Inside a hand-turned ball valve for gas, two soft seats surround the ball. Friction tries to turn them with it, which would close their side ports. This part holds them in line and lets the gas through. One sits at the left and one at the right of each valve: 600 a year.

From the ball's centre outward, along one side way:

- 3.5 mm: surface of the polished ball, which must not be touched.
- 3.5 to 4.5 mm: wall of the PTFE seats, with a 3 mm port whose halves lie in the two seats.
- 4.5 to 11 mm: a 3.0 mm hole in the stainless steel body.
- 11 mm: floor of a 6.1 mm socket, against which the gas tube ends. The part goes in from here.

The lever applies up to 0.3 N m. The ball's own bore is 2.4 mm. Oxygen, argon or air passes, with vacuum on one side, so glue and grease are ruled out.

A sleeve can be both key and gas way. It is turned from 316, like the body round it. Its last 2 mm are 3.02 mm outside, so it holds in the 3.0 mm hole by its press fit alone. The first 5.4 mm from its tip are 2.98 mm and slide in.

At 3.02 mm all along, it couldn't be pressed home dry. The overlap of 0.02 makes its wall yield, at 205 MPa for annealed 316, so it bears on the hole with about 205 x 0.51 / 1.51 = 69 MPa. At a friction of 0.3 the full 6.5 mm in the hole would then take 69 x π x 3 x 6.5 x 0.3 = 1.3 kN, about 320 MPa in its section of 4.0 mm², and 316 galls on 316. The last 2 mm alone take 0.4 kN and about 100 MPa.

It is 7.4 mm long. Pressed in flush with the socket's floor, it leaves the tube's seat free, and its tip stops 3.6 mm from the centre. The edge of its bore is then √(3.6² + 1²) - 3.5 = 0.24 clear of the ball, and the tip reaches 0.9 into the seats' wall. Each sleeve lies half in one seat and half in the other, so two of them lock both seats.

If the whole lever torque reached the seats, each sleeve would take 0.3 / (2 x 0.00405) = 37 N. With a 2 mm bore its section at 2.98 mm is 3.8 mm², so the shear is 10 MPa. There it stands 0.01 clear of the hole all round, so the 37 N also bend it, 4.95 mm from the pressed end: 37 x 4.95 / 2.07 = 88 MPa, well below the 205 at which it yields. The bore is a little narrower than the ball's 2.4 mm, which leaves a wall of 0.5 mm.

CAD program (FreeCAD, mm):

```python
"""Port insert. Its tip lies on z = 0, 3.6 mm from the ball's centre, and z runs outward."""

import FreeCAD as App
import Part
from FreeCAD import Vector

TUBE_SOCKET = 8
BALL_REACH = 19  # from the ball's centre to each mouth
SEAT_PORT = 3
INSERT_BORE, INSERT_D, INSERT_TIP = 2, SEAT_PORT + 0.02, 3.6  # pressed into the side ways; the tip's distance from the ball's centre
INSERT_L = BALL_REACH - TUBE_SOCKET - INSERT_TIP
INSERT_PILOT_D, INSERT_GRIP = SEAT_PORT - 0.02, 2  # the tip's end slides in; only this last length is pressed

pilot = Part.makeCylinder(INSERT_PILOT_D / 2, INSERT_L - INSERT_GRIP)
grip = Part.makeCylinder(INSERT_D / 2, INSERT_GRIP, Vector(0, 0, INSERT_L - INSERT_GRIP))
bore = Part.makeCylinder(INSERT_BORE / 2, INSERT_L)

result = pilot.fuse(grip).cut(bore)
Part.show(result)
```
